The final gear of a ride-on car's drive turns the road wheel while the axle passes through it. Heights are from the motor's seat.

- Bearing: a fixed plastic spigot, 43 mm across at height 38, narrowing 0.6° a side to its rim at 69. The rim's bore is 35.5 mm. Axle: 20 mm.
- Driver: steel pinion, nine teeth, module 3, shift +0.25, 34 mm across, heights 27 to 53.5, 57.3 mm away. Reduction 29 to 9.
- Another wheel turns just below 37. Diameter 95 mm at most.
- Cover: stop ring at 54, opening 61 mm.
- Wheel coupler: socket 49 mm across, from 77 up to its bottom just above 93. Ten even ribs, 3.6 mm thick, stand inward to 41 mm and reach 12 mm down from the bottom.
- 25 N m when blocked; 139 rpm free.
- Outdoors; 100,000 a year, cheap.

Nylon is tough enough for the shocks here and runs on plastic with grease, so gear, bearing and hub are one moulding. The blocked wheel puts about 25 N m / 43.7 mm = 570 N, or 610 N square to the flank, on the 29 teeth, which are 15.5 mm wide.

A thick rim would sink in the mould. I keep it at 2.5 mm and core the wheel from below, with a rib behind every tooth gap, so each tooth stands on a small arch. The flanks ease off by 0.1 mm toward the top.

The bearing bore has 0.7 mm of play on the diameter, since both faces stay as moulded. An inward ledge rests on the spigot's rim. A 58 mm shoulder fills the cover's opening to within about 1.5 mm a side.

Ten slots, open at the hub's end, are 13 mm deep and narrow from 4.4 to 3.95 mm. The coupler's ribs press on them with about 3 MPa on average at stall.

The part in FreeCAD (millimetres):

```python
"""Output gear."""

import FreeCAD as App
import Part
from FreeCAD import Vector
from math import acos, cos, degrees, radians, sin, tan

WALL = 2
RIB = 1.8
EDGE_R = 1
DRAFT = 1
FINE_DRAFT = 0.6
SPIGOT_D = 43
SPIGOT_TOP = 69
SPIGOT_PLAY = 0.7  # on the diameter: both faces run as moulded, each within 0.2
MODULE, TEETH, SHIFT, TIP_D, LOW, HIGH, RELIEF = 3, 29, -0.15, 92.2, 38, 53.5, 0.1
HEADING = -12  # from the pinion toward its wheel
PRESSURE_ANGLE, PARALLEL_DEPTH = 20, 7.8
WEB, RIM = 3, 2.5
WHEEL_RIBS, ARCH_R, SHOULDER_CORE = 29, 2.5, 3
SHOULDER_D, SHOULDER_TOP, HUB_D, HUB_BORE, HUB_TOP = 58, 70, 48, 40.5, 93
SLOTS, SLOT_W, SLOT_DEPTH, SLOT_PHASE = 10, 4.4, 13, -5.5

ORIGIN, UP = Vector(0, 0, 0), Vector(0, 0, 1)

working_r = MODULE * (TEETH / 2 + SHIFT)
root_r = working_r - 1.25 * MODULE


def polar(r, angle, z):
    return Vector(r * cos(radians(angle)), r * sin(radians(angle)), z)


def polar_array(shape, start, count):
    """Copies of shape all round the gear's axis, the first turned by start."""
    return [shape.rotated(ORIGIN, UP, start + k * 360 / count) for k in range(count)]


def cone(d, start, end, angle=FINE_DRAFT):
    """A drafted boss or hole of diameter d at height start, which narrows toward end."""
    height = abs(end - start)
    return Part.makeCone(
        d / 2,
        d / 2 - height * tan(radians(angle)),
        height,
        Vector(0, 0, start),
        Vector(0, 0, 1 if end > start else -1),
    )


def prism(points, direction):
    return Part.Face(Part.makePolygon(points + points[:1])).extrude(direction)


def spline(points):
    curve = Part.BSplineCurve()
    curve.interpolate(points)
    return curve.toShape()


def tooth_outline(z, phase, thin=0):
    """Involute teeth with fully rounded roots, one of them at the angle phase, cut back all round by thin."""
    involute = lambda angle: tan(angle) - angle
    pressure, pitch = radians(PRESSURE_ANGLE), 360 / TEETH
    base_r, backlash = MODULE * TEETH / 2 * cos(pressure), 0.1 + 0.05 * MODULE
    half = pitch / 4 + degrees(
        (2 * SHIFT * tan(pressure) - backlash / 2 / MODULE) / TEETH
        + involute(pressure)
        - thin / base_r
    )
    foot, tip = max(base_r, root_r + 0.4 * MODULE - thin), TIP_D / 2 - thin
    flank = [
        (r, half - degrees(involute(acos(base_r / r))))
        for r in (foot + (tip - foot) * (k / 4) ** 1.5 for k in range(5))
    ]
    foot_angle = flank[0][1]
    edges = []
    for middle in (phase + k * pitch for k in range(TEETH)):
        rising, falling = (
            [polar(r, middle + side * angle, z) for r, angle in flank]
            for side in (-1, 1)
        )
        edges += [
            spline(rising),
            Part.Arc(rising[-1], polar(tip, middle, z), falling[-1]).toShape(),
            spline(falling[::-1]),
            Part.Arc(
                falling[0],
                polar(root_r - thin, middle + pitch / 2, z),
                polar(foot, middle + pitch - foot_angle, z),
            ).toShape(),
        ]
    return Part.Wire(edges)


def moulded_teeth(phase):
    # Flanks are parallel as deep as a mould lets them go; beyond that they ease off by about what a tooth bends in running
    levels = {LOW: 0, LOW + PARALLEL_DEPTH: 0, HIGH: RELIEF}
    return Part.makeLoft(
        [tooth_outline(z, phase, thin) for z, thin in levels.items()], True, True
    )


def wheel_blank(between_ribs):
    """A toothed rim on a web, with a tooth gap toward its pinion."""
    inner_r, hub_r = root_r - RIM, HUB_D / 2
    pocket_top = HIGH - WEB
    inset = (pocket_top - LOW) * tan(radians(FINE_DRAFT))
    pitch = 360 / WHEEL_RIBS
    # cored from below between ribs
    section = Part.Face(
        Part.makePolygon(
            [
                Vector(hub_r, 0, LOW),
                Vector(inner_r, 0, LOW),
                Vector(inner_r - inset, 0, pocket_top),
                Vector(hub_r + inset, 0, pocket_top),
                Vector(hub_r, 0, LOW),
            ]
        )
    )
    sector = section.rotated(ORIGIN, UP, -pitch / 2).revolve(ORIGIN, UP, pitch)
    rib = prism(
        [
            Vector(0, -RIB / 2, LOW),
            Vector(0, RIB / 2, LOW),
            Vector(0, RIB / 2 + inset, pocket_top),
            Vector(0, -RIB / 2 - inset, pocket_top),
        ],
        Vector(root_r, 0, 0),
    )
    pocket = sector.cut(
        [rib.rotated(ORIGIN, UP, side * pitch / 2) for side in (-1, 1)]
    )
    pocket = pocket.makeFillet(
        ARCH_R,
        [
            e
            for e in pocket.Edges
            if LOW + 0.5 < e.CenterOfMass.z < pocket_top - 0.5
            and e.CenterOfMass.x > inner_r - 1
        ],
    )
    return moulded_teeth(HEADING + 180 + 180 / TEETH).cut(
        polar_array(pocket, between_ribs, WHEEL_RIBS)
    )


def circles(shape):
    return [e for e in shape.Edges if isinstance(e.Curve, Part.Circle)]


hub = (
    cone(SHOULDER_D + 2 * WALL, HIGH, HIGH - WALL)
    .fuse(cone(SHOULDER_D, HIGH, SHOULDER_TOP))
    .fuse(cone(HUB_D, SHOULDER_TOP, HUB_TOP))
    .cut(cone(HUB_BORE, HUB_TOP, SPIGOT_TOP, DRAFT))
)
hub = hub.makeFillet(
    EDGE_R,
    [
        e
        for e in circles(hub)
        if abs(e.Curve.Center.z - HIGH) < 0.1
        and abs(2 * e.Curve.Radius - SHOULDER_D) < 1.5
    ],
)
hub = hub.makeFillet(
    EDGE_R / 2,
    [e for e in circles(hub) if e.Curve.Center.z > SHOULDER_TOP - 0.5],
)

# the ribs of the car wheel's coupler lie in these
slot_floor = SLOT_W / 2 - SLOT_DEPTH * tan(radians(DRAFT))
slot = prism(
    [
        Vector(HUB_BORE / 4, -SLOT_W / 2, HUB_TOP),
        Vector(HUB_BORE / 4, -slot_floor, HUB_TOP - SLOT_DEPTH),
        Vector(HUB_BORE / 4, slot_floor, HUB_TOP - SLOT_DEPTH),
        Vector(HUB_BORE / 4, SLOT_W / 2, HUB_TOP),
    ],
    Vector(HUB_D, 0, 0),
)
slot = slot.makeFillet(
    EDGE_R,
    [
        e
        for e in slot.Edges
        if e.CenterOfMass.z < HUB_TOP - SLOT_DEPTH + 0.1 and e.Length > SLOT_W
    ],
)
hub = hub.cut(polar_array(slot, SLOT_PHASE, SLOTS))

between_ribs = HEADING + 180 + 180 / WHEEL_RIBS
journal = cone(SPIGOT_D + SPIGOT_PLAY, LOW, SPIGOT_TOP)  # runs on the base's spigot
core = cone(SHOULDER_CORE, HIGH - WEB, SHOULDER_TOP - WEB)  # hollows the shoulder
core = core.translated(Vector(HUB_D / 2 + WALL, 0, 0))
gear = (
    wheel_blank(between_ribs)
    .fuse(hub)
    .cut(journal)
    .cut(polar_array(core, between_ribs, WHEEL_RIBS))
    .removeSplitter()
)

result = gear
Part.show(result)
```
